This shaft links two belt stages that turn the robot's tool. Heights count from the lower face of its lower bearing.

Two 6202 bearings (15 x 35 x 11) sit at 0 to 11 and 31 to 42, with a spacer between. On top come a sleeve up to 47 and a keyed pulley, bore 15, hub from 47 to 70, held by a washer and an M5 screw. Below, an AT3 belt of 133 teeth, 25 wide, runs from -28 to -3 round a 95-tooth pulley 103.5 away; the shaft drives it. The bearing housing's underside is at -1.5, with a bore of 31, and the floor is at -30.

Peak torque is 6.6 N m. The lower belt then pulls 530 N. Top speed is about 1,000 rpm, in both directions. We make 500 a year.

Belt length and centre distance leave 26 teeth for the lower end, 22.3 across at their roots. A separate pulley on a 15 mm shaft would keep 1.35 mm over its keyway, so the teeth are hobbed on the shaft itself. They run from -28.5 to -2.5, half a millimetre past the belt at each end and clear of floor and housing.

A shoulder of 19 bears on the lower bearing's inner ring. It is smaller than the tooth roots, so the hob runs out over it. Above it the shaft is 15 all the way. The belt pulls 21 mm below the bearing's middle: 530 · 21 / 331 = 34 MPa, which C45 bears easily.

A 5 x 20 key carries 6.6 N m at about 29 MPa. The shaft ends at 69.5, half a millimetre inside the hub, so that the washer clamps the pulley. It is turned from bar and blackened.

The model, in build123d:

```python
"""Countershaft. z counts from the robot's foot: the lower face of the lower bearing is at z = 254.5."""

import math
from build123d import *

LEAD_IN = 0.5
PITCH = {2.5: 0.45, 3: 0.5, 4: 0.7, 5: 0.8, 6: 1, 8: 1.25}
TAP_DRILL = {2.5: 2.05, 3: 2.5, 4: 3.3, 5: 4.2, 6: 5, 8: 6.8}
RUN_OUT, DRILL_POINT = 2, 140  # pitches drilled beyond a blind thread; point angle
THREAD = {"lid": 5.5, "end plate": 7.5, "connector plate": 7.5, "J2 motor": 7.5, "deep": 12.5, "nut flange": 11.2, "boss": 8.5, "foot": 7.5, "earth": 5.5, "idler": 11.5, "pillar": 8,
          "hub": 11, "cup": 13.5, "cover": 8, "eye": 16, "guide": 6, "bush": 6, "service": 7, "column": 19, "stack": 14.5, "door": 7.5}  # blind depths
KEY_SEAT = {4: (2.5, 1.8), 5: (3, 2.3), 6: (3.5, 2.8)}  # DIN 6885: depth in the shaft, in the hub
BELT = {"J3": (5, 130, 32, 32, 16, 261), "J4 first": (3, 117, 22, 106, 20, 280), "J4 second": (3, 133, 26, 95, 25, 226.5)}
FLANK = 25  # degrees
AT = {  # under and back: the belt's two faces from its cords; tooth: its tip width and height; groove: floor width and depth; round: the pulley's tip radius
    5: dict(under=0.61, back=0.89, tooth=(2.5, 1.2), groove=(2.7, 1.25), round=0.5),
    3: dict(under=0.21, back=0.59, tooth=(1.5, 1), groove=(1.6, 1.05), round=0.15),
}
IDLER_SLEEVE = 5
PINION_Z, SHAFT_D, SHAFT_SHOULDER, SHAFT_END, SHAFT_KEY = (226, 252), 15, 19, 28, (5, 20)
BALL_B = 11
BALL_Z = 254.5
BALL_GAP = 20


def polar(r, angle):
    return r * math.cos(math.radians(angle)), r * math.sin(math.radians(angle))


def slope(angle):
    return math.tan(math.radians(angle))


def pitch_r(pitch, teeth):
    return pitch * teeth / (2 * math.pi)


BALL_TOP = BALL_Z + 2 * BALL_B + BALL_GAP
SHAFT_TOP = BALL_TOP + SHAFT_END - LEAD_IN
SHAFT_KEY_Z = BALL_TOP + (IDLER_SLEEVE + SHAFT_END) / 2


def top(z):
    """A face that looks up."""
    return Plane.XY.offset(z)


def spots(face, points):
    flip = -1 if face.z_dir.Z < -0.5 or face.z_dir.X < -0.5 or face.z_dir.Y > 0.5 else 1
    return [face.location * Location((u, flip * v)) for u, v in points]


def facing_x(x, way):
    """A face across x that looks along way; points on it are (y, z)."""
    return Plane((x, 0, 0), (0, 1, 0), (way, 0, 0))


def half_section(points):
    with BuildSketch(Plane.XZ) as section:
        Polygon(*points, align=None)
    return section.sketch


def turn(points, mode=Mode.ADD):
    """Revolves the half section (r, z) about z."""
    revolve(half_section(points), Axis.Z, mode=mode)


def sink(face, points, profile):
    """Cuts a hole with the half section (r, depth) at each point of the face."""
    with BuildPart() as drill:
        turn([(0, 0), *((r, -depth) for r, depth in profile), *([(0, -profile[-1][1])] if profile[-1][0] else [])])
    with Locations(*spots(face, points)):
        add(drill.part, mode=Mode.SUBTRACT)


def tapped(face, points, size, depth):
    """Blind threads, with the tap drill's run-out and point."""
    r, drilled = TAP_DRILL[size] / 2, depth + RUN_OUT * PITCH[size]
    sink(face, points, [(size / 2, 0), (size / 2, depth), (r, depth), (r, drilled), (0, drilled + r / slope(DRILL_POINT / 2))])


def raise_up(sketch, z0, z1, taper=0, mode=Mode.ADD):
    """Extrudes the plan from z0 to z1; with a taper it narrows on the way."""
    extrude(Pos(0, 0, z0) * sketch, amount=z1 - z0, taper=taper, mode=mode)


def tip_r(pitch, teeth):
    return pitch_r(pitch, teeth) - AT[pitch]["under"]


def groove_width(pitch):
    """The width, on the pitch line, of the hob's tooth."""
    floor, depth = AT[pitch]["groove"]
    return floor + 2 * (depth + AT[pitch]["under"]) * slope(FLANK)


def groove_half_angle(pitch, teeth, r):
    """Half the angle of a hobbed groove at the radius r."""
    circle, flank = pitch_r(pitch, teeth), math.radians(FLANK)
    roll = math.acos(min(1, circle * math.cos(flank) / r))
    return math.degrees(groove_width(pitch) / (2 * circle) - math.tan(flank) + flank + math.tan(roll) - roll)


def toothed_plan(pitch, teeth):
    """An AT pulley: flared grooves with rounded edges, the first toward +x."""
    tip, root = tip_r(pitch, teeth), tip_r(pitch, teeth) - AT[pitch]["groove"][1]
    with BuildSketch() as plan:
        Polygon(*[polar(r, 360 * k / teeth + side * groove_half_angle(pitch, teeth, r)) for k in range(teeth) for r, side in ((tip, -1), (root, -1), (root, 1), (tip, 1))], align=None)
        fillet([v for v in plan.vertices() if math.hypot(v.X, v.Y) > (tip + root) / 2], AT[pitch]["round"])
    return plan.sketch


def key_seat(d, width, length, z):
    """A DIN 6885 seat in a shaft, toward +x."""
    with BuildSketch(facing_x(d / 2 - KEY_SEAT[width][0], 1)) as outline:
        with Locations((0, z)):
            SlotOverall(length, width, rotation=90)
    extrude(outline.sketch, amount=width, mode=Mode.SUBTRACT)


def countershaft_profile():
    (z0, z1), tip, r = PINION_Z, tip_r(BELT["J4 second"][0], BELT["J4 second"][2]), SHAFT_D / 2
    return [(0, z0), (tip, z0), (tip, z1), (SHAFT_SHOULDER / 2, z1), (SHAFT_SHOULDER / 2, BALL_Z), (r, BALL_Z), (r, SHAFT_TOP - LEAD_IN), (r - LEAD_IN, SHAFT_TOP), (0, SHAFT_TOP)]


pitch, _, teeth = BELT["J4 second"][:3]
with BuildPart() as shaft:
    raise_up(toothed_plan(pitch, teeth), *PINION_Z)
    turn([(0, PINION_Z[1]), *countershaft_profile()[3:]])
    key_seat(SHAFT_D, *SHAFT_KEY, SHAFT_KEY_Z)
    tapped(top(SHAFT_TOP), [(0, 0)], 5, THREAD["idler"])

result = shaft.part
```
